Each arm of a small indoor drone shows its heading light through two openings in the top shell. Design the piece that brings light from one LED to both; 800,000 a year.

Datum: craft centre, at the shells' joint; r runs along the arm, s across it.

- Openings, at ±s, corners (r, s): (17.3, 1.6), (26.6, 1.05), (27.5, 2.5), (20, 3), (18.5, 3.8), (17.4, 3.1). They narrow upward by 1.5° a side.
- Deck: top falls from 3.2 up at r 17.5 to 2.4 at r 27.5; it is 0.9 thick.
- Flanks: at r 17.5, 22 and 27.5 the deck ends in creases at s ±2.2, ±1.4 and ±1.2, rounded to 1.2. From there the surface slopes down to 0.5 up at s ±5.5, ±4 and ±3.4. The slopes are 0.95 thick, and the openings lie mostly in them.
- Rib under the deck on s = 0, from r 18.6 outward. Its lower edge slopes from 1.5 up there to the joint at r 21, and follows the joint from there on. It is 0.9 wide at 0.3 up and 0.92 at 1.5 up; its foot is bevelled to 0.6. The piece must hang on it until the shells are closed.
- Lower shell: supports at height 0, r 20 and 25.
- LED: r 15.2, shining up, below 1.5.
- Solder pads beside it at r 15.6, s ±1.85, to be left clear.
- Two 0.5 mm leads climb from the joint at r 19 to 1.4 up at r 17.

Light has to turn from vertical to level within a few millimetres, so the piece is translucent PS with a tongue over the LED. The tongue ends in a 45° face that sends the light outward. It is only 2.2 mm wide there, which leaves the solder pads free, and its underside is 1.5 mm up, above LED and leads.

A bridge joins the two strips, so one moulding fills both openings. The strips have 0.1 mm of play a side and sit 0.1 mm lower than the deck and flanks around them.

The bridge is forked round the rib. Two pads at its far end stand 0.81 mm apart on a 0.9 mm rib and hold the piece during assembly. The fork stays spread for good, and PS crazes at notches under steady stress. Its root is therefore a 1.4 mm radius, 7.2 mm from the pads. With some 0.055 mm of spread a side, the stress is roughly 1.5 × 1.8 × 0.055 / 7.2² × 3,200 = 9 MPa.

The part in build123d (millimetres):

```python
"""Window. Two frosted strips on a forked bridge, pushed onto the arm's spine. Its tongue turns the light of the LED below into the strips."""

import functools
import math
from itertools import accumulate
from build123d import *

ARM = 38.5  # centre to rotor axis
ROTORS = {"front left": (45, -1, 89), "rear left": (135, 1, 88), "rear right": (225, -1, 91), "front right": (315, 1, 92)}
ARM_ANGLES = [angle for angle, _, _ in ROTORS.values()]
SEAM = 13  # the shells meet here
LEAD_IN = 0.3
WALL = 0.9
SKIRT = 0.5  # upright band between the seam and the bevelled flank
ARM_ROWS = [(17.5, 5.5, 2.2, 16.2), (22, 4, 1.4, 15.8), (27.5, 3.4, 1.2, 15.4), (33, 3.2, 1.2, 15.2), (44, 3.2, 1.2, 15.2)]
NOSE_WAIST, SIDE_WAIST, TAIL_WAIST = (15.2, 12.4), (13.3, 10.9), (14.7, 12.3)  # centre to the seam and to the crease, between two arms
WAISTS = (NOSE_WAIST, SIDE_WAIST, TAIL_WAIST, SIDE_WAIST)
DECK_CROWN, DECK_WAIST = 17.2, 16.8
CREASE_R = 1.2
SPINE_W = 0.9
STRIP = [(17.3, 1.6), (26.6, 1.05), (27.5, 2.5), (20, 3), (18.5, 3.8), (17.4, 3.1)]
STRIP_CORNER, STRIP_SUNK, STRIP_DRAFT = 0.5, 0.1, 1.5
STRIP_PLAY, BRIDGE_PLAY = 0.1, 0.1  # on each side of a strip, and under the deck
BRIDGE_FROM, BRIDGE_TO, BRIDGE_Z, BRIDGE_W = 19.8, 26, 13.6, 5  # joins the two strips over the motor leads
FORK_PAD_L, FORK_GRIP = 0.8, 0.09  # the bridge is forked, and two pads at its end pinch the spine
FORK_FROM, FORK_R = 18, 1.4  # the fork's root: a wide round, since it stays spread and PS crazes at a notch
PIPE_FROM, PIPE_TO, PIPE_Z, PIPE_LAND, PIPE_W = 14.8, 17.4, 14.5, 0.2, 2.2  # reaches over the LED and ends in a 45 degree mirror face
MOTOR_PAD_R = 15.6
ARM_PLANE = Plane.XZ.rotated((0, 0, ARM_ANGLES[0]))


def flank_edge(waist, z=None, inset=0):
    """The concave curve between two arms, facing +X: at the seam, or where the bevel passes the height z."""
    def across(seam, crease, deck):
        return seam if z is None else seam + (crease - seam) * (z - SEAM - SKIRT) / (deck - SEAM - SKIRT)

    def spots(widths, middle):
        left = [Vector(row[0], -s).rotate(Axis.Z, 45) for row, s in zip(ARM_ROWS, widths)]
        return [*(Vector(p.X, -p.Y) for p in reversed(left)), Vector(middle, 0), *left]

    seam = spots([row[1] for row in ARM_ROWS], waist[0])
    steps = [0, *accumulate((b - a).length for a, b in zip(seam, seam[1:]))]
    return Edge.make_spline(spots([across(*row[1:]) - inset for row in ARM_ROWS], across(*waist, DECK_WAIST) - inset), parameters=steps)


def outline(inset=0, waists=WAISTS):
    """The X-shaped plan at the seam."""
    flanks = [flank_edge(waist, inset=inset).rotate(Axis.Z, 90 * k) for k, waist in enumerate(waists)]
    tips = [Edge.make_line(a @ 1, b @ 0) for a, b in zip(flanks, flanks[1:] + flanks[:1])]
    return Face(Wire(flanks + tips))


def bevel(waist, wall):
    """What the sloping flank takes off between two arms; with a wall, the flank's inner face."""
    shift = 0.75 * wall
    with BuildPart() as cutter:
        for z in (SEAM - 1, DECK_CROWN + 1):
            with BuildSketch(Plane.XY.offset(z - shift)):
                with BuildLine():
                    edge = flank_edge(waist, z, shift)
                    add(edge)
                    Polyline(edge @ 1, (2 * ARM, 0), edge @ 0)
                make_face()
        loft(ruled=True)
    return cutter.part


@functools.cache
def hull(wall=0, waists=WAISTS):
    """The crowned X of the upper shell as one solid; with a wall, the room inside it."""
    deck = [(0, DECK_CROWN), (SIDE_WAIST[1], DECK_WAIST), *((row[0], row[3]) for row in ARM_ROWS[:-1]), (ARM, ARM_ROWS[-1][3])]
    with BuildPart() as solid:
        with BuildSketch(ARM_PLANE):
            with BuildLine():
                top = Spline(*[(r, z - wall) for r, z in deck], tangents=[(1, 0), (1, 0)])
                Polyline(top @ 1, (ARM, SEAM), (0, SEAM), top @ 0)
            make_face()
        revolve(axis=Axis.Z)
        if wall <= 0:
            extrude(outline(wall, waists), amount=2 * DECK_CROWN, both=True, mode=Mode.INTERSECT)
        for k, waist in enumerate(waists):
            add(bevel(waist, wall), rotation=(0, 0, 90 * k), mode=Mode.SUBTRACT)
        if wall <= 0:
            crown = solid.faces().filter_by(GeomType.REVOLUTION).sort_by(Axis.Z)[-1]
            fillet(crown.edges().sort_by(SortBy.LENGTH)[-4:], CREASE_R - wall)
    return solid.part


def mirrored(points):
    return [(x, -y) for x, y in points]


def strips(grow=0):
    """The two light strips of one arm, as upright bars that narrow toward the top."""
    with BuildPart() as bars:
        for z in (SEAM, DECK_CROWN):
            inset = (z - SEAM) * math.tan(math.radians(STRIP_DRAFT)) - grow
            with BuildSketch(Plane.XY.offset(z)) as plan:
                Polygon(*STRIP, align=None)
                if inset:
                    offset(amount=-inset, kind=Kind.INTERSECTION)
                fillet(plan.vertices(), STRIP_CORNER - inset)
        loft(ruled=True)
        mirror(about=Plane.XZ)
    return bars.part


def bridge_underside():
    return [(PIPE_FROM, PIPE_Z), (PIPE_TO, PIPE_Z), (BRIDGE_FROM, BRIDGE_Z), (BRIDGE_TO, BRIDGE_Z)]


def bridge_plan():
    """Narrow between the motor pads, then forked round the spine. The fork's pads are closer than the spine is wide."""
    clear, pad, pad_from = SPINE_W / 2 + LEAD_IN / 2, (SPINE_W - FORK_GRIP) / 2, BRIDGE_TO - FORK_PAD_L
    outer = [(PIPE_FROM, PIPE_W / 2), (MOTOR_PAD_R + 1, PIPE_W / 2), (PIPE_TO + 0.4, BRIDGE_W / 2), (BRIDGE_TO, BRIDGE_W / 2)]
    inner = [(BRIDGE_TO, pad), (pad_from, pad), (pad_from - LEAD_IN, clear), (FORK_FROM + FORK_R, FORK_R)]
    with BuildSketch() as plan:
        with BuildLine():
            Polyline(*reversed(mirrored(outer + inner)), *outer, *inner)
            ThreePointArc(inner[-1], (FORK_FROM, 0), mirrored(inner)[-1])
        make_face()
    return plan.sketch


even = (SIDE_WAIST,) * 4
mirror_z = PIPE_Z + PIPE_LAND
with BuildPart() as window:
    add(strips(-STRIP_PLAY))
    add(hull(0, even).moved(Location((0, 0, -STRIP_SUNK), (0, 0, 45))), mode=Mode.INTERSECT)
    with BuildPart():
        with BuildSketch(Plane.XZ):
            Polygon(*bridge_underside(), (BRIDGE_TO, DECK_CROWN), (PIPE_FROM + DECK_CROWN - mirror_z, DECK_CROWN), (PIPE_FROM, mirror_z), align=None)
        extrude(amount=BRIDGE_W / 2, both=True)
        extrude(bridge_plan(), amount=DECK_CROWN, both=True, mode=Mode.INTERSECT)
        add(hull(WALL + BRIDGE_PLAY, even), rotation=(0, 0, 45), mode=Mode.INTERSECT)

result = window.part
```
